A camera aircraft's battery slides out through the tail, and this door covers the opening. x runs aft from the rotors' centre, z up from the body's seam.

- The body ends at a slanted cut, from x = 66 at the belly (z = -49) to x = 86 at the seam.
- Its outside there is a trough 60 mm wide at the belly, 63 near the top. Above about z = -19, flanks spread to ±47 mm at the seam. The door continues these surfaces.
- Two 2 mm pins on the axis x = 66, z = -55 stick out of the body's lugs, from y = ±23.4 to ±26.6.
- A catch at x = 117.9, y = 4 reaches down to z = -2.2 and holds the rear rim.
- The battery plug inside reaches x = 104 between z = -26.5 and -5.5.
- Open, it hangs clear below the battery, whose underside is at z = -45 and which has its own strap. The catch takes about 6 N.
- 2,500 a year, outdoors.

Because the strap holds the battery, the door carries only its own weight and the catch's 6 N. A plain shell 1.5 mm thick in injection-moulded PC-ABS does that without ribs.

Its outside continues the trough and flanks. The rear wall slopes from x = 100 at the belly to 117.8 at the seam, which clears the plug, stops just ahead of the catch and gives the mould about 20° of draft. The front edge stands 0.2 mm off the body's cut, and the rim 0.2 mm below the seam.

Two lugs at y = ±25, about 2.7 mm wide, sit just outside the body's lugs. Their holes are 2.1 mm, so the door turns freely on the 2 mm pins. The holes lie across the mould's opening direction, so they are drilled afterwards in a jig, which saves two slides.

CAD program (CadQuery, mm):

```python
"""Lid."""

import math
import cadquery as cq

LAND, LAND_DRAFT = 4, 3  # upright band on each side of a seam
PLAY = 0.2
WALL = 1.5
PLAN = [(20, 78), (126, 29)]  # hip, tail
HULL_Z, HULL_INSET = -29, 30
BELLY_Z, TROUGH_Y, TROUGH_DRAFT, TROUGH_R = -49, 30, 2, 3
STERN_X, LID_X = (100, 117.8), (66, 86)  # the lid's back and its front edge, at the belly and at the seam
HINGE, HINGE_R, HINGE_LUGS = (66, -55), 3.2, (25, 2.8)  # y and width of the lid's lugs
HINGE_HOLE = 2.1
SIDES = (-1, 1)  # left, right
TOP, BOTTOM = 10, -60  # heights clear of the seam and of the belly


def tan(degrees):
    return math.tan(math.radians(degrees))


def inset(profile, wall):
    return profile.offset2D(-wall) if wall else profile


def trough_y(z):
    return TROUGH_Y + (z - BELLY_Z) * tan(TROUGH_DRAFT)


def slant_x(xs, z):
    """Where a plane across the body lies at height z, given by its x at the belly and at the seam."""
    return xs[1] + (xs[1] - xs[0]) * z / -BELLY_Z


# the lid's front edge, moved back by the play square to its slant
FRONT_GAP = PLAY * math.hypot(LID_X[1] - LID_X[0], BELLY_Z) / -BELLY_Z


def hull(wall):
    """The hull between hip and tail: an upright land at the seam, then the sloping underside."""
    (x0, y0), (x1, y1) = PLAN
    lean, slope = tan(LAND_DRAFT), HULL_INSET / (-LAND - HULL_Z)
    chine = -LAND * slope / (slope - lean)
    across = cq.Plane(origin=(x1, y1, 0), xDir=(y0 - y1, x1 - x0, 0), normal=(x1 - x0, y1 - y0, 0))
    profile = cq.Workplane(across).polyline([
        (TOP * lean, TOP),
        (chine * lean, chine),
        (-HULL_INSET, HULL_Z),
        (-150, HULL_Z),
        (-150, TOP),
    ]).close()
    flank = inset(profile, wall).extrude(150, both=True)
    return flank.intersect(flank.mirror("XZ"))


def trough(wall):
    profile = cq.Workplane("YZ", origin=(LID_X[0] - 26, 0, 0)).polyline([
        (-TROUGH_Y, BELLY_Z),
        (TROUGH_Y, BELLY_Z),
        (trough_y(TOP), TOP),
        (-trough_y(TOP), TOP),
    ]).close()
    return inset(profile, wall).extrude(100).edges("|X").edges("<Z").fillet(TROUGH_R - wall)


def lower_skin(wall):
    side_view = cq.Workplane("XZ").polyline([
        (LID_X[0] - 26, BOTTOM),
        (slant_x(STERN_X, BOTTOM), BOTTOM),
        (slant_x(STERN_X, TOP), TOP),
        (LID_X[0] - 26, TOP),
    ]).close()
    return hull(wall).union(trough(wall)).intersect(inset(side_view, wall).extrude(100, both=True))


def tangent_point(point, way):
    """Where the line from a point touches the hinge's round."""
    dx, dz = point[0] - HINGE[0], point[1] - HINGE[1]
    angle = math.atan2(dz, dx) + way * math.acos(HINGE_R / math.hypot(dx, dz))
    return HINGE[0] + HINGE_R * math.cos(angle), HINGE[1] + HINGE_R * math.sin(angle)


def hinge_lug(side):
    """A lug of the lid's hinge."""
    y, width = side * HINGE_LUGS[0], HINGE_LUGS[1]
    edge = LID_X[0] + FRONT_GAP
    front, back = (edge, BELLY_Z), (edge + 6, BELLY_Z - 0.3)
    lug = (
        cq.Workplane("XZ", origin=(0, y, 0))
        .moveTo(*front)
        .lineTo(edge + 6, BELLY_Z)
        .lineTo(*back)
        .lineTo(*tangent_point(back, -1))
        .threePointArc((HINGE[0], HINGE[1] - HINGE_R), tangent_point(front, 1))
        .close()
        .extrude(width, both=True)
    )
    start, end = HINGE[1] - HINGE_R - 1, BELLY_Z + 3
    grow = (end - start) * tan(0.8)
    pad = (
        cq.Workplane("XY", origin=(HINGE[0], y, start))
        .rect(30, width - 0.1)
        .workplane(offset=end - start)
        .rect(30 + 2 * grow, width - 0.1 + 2 * grow)
        .loft(ruled=True)
    )
    return lug.intersect(pad)


def make_lid():
    extent = (
        cq.Workplane("XZ")
        .polyline([
            (slant_x(LID_X, BOTTOM) + FRONT_GAP, BOTTOM),
            (150, BOTTOM),
            (150, -PLAY),
            (slant_x(LID_X, -PLAY) + FRONT_GAP, -PLAY),
        ])
        .close()
        .extrude(120, both=True)
    )
    lid = lower_skin(0).cut(lower_skin(WALL)).intersect(extent)
    for side in SIDES:
        lid = lid.union(hinge_lug(side))
    pin = cq.Workplane("XZ").center(*HINGE).circle(HINGE_HOLE / 2).extrude(TROUGH_Y, both=True)
    return lid.cut(pin)


result = make_lid()
```
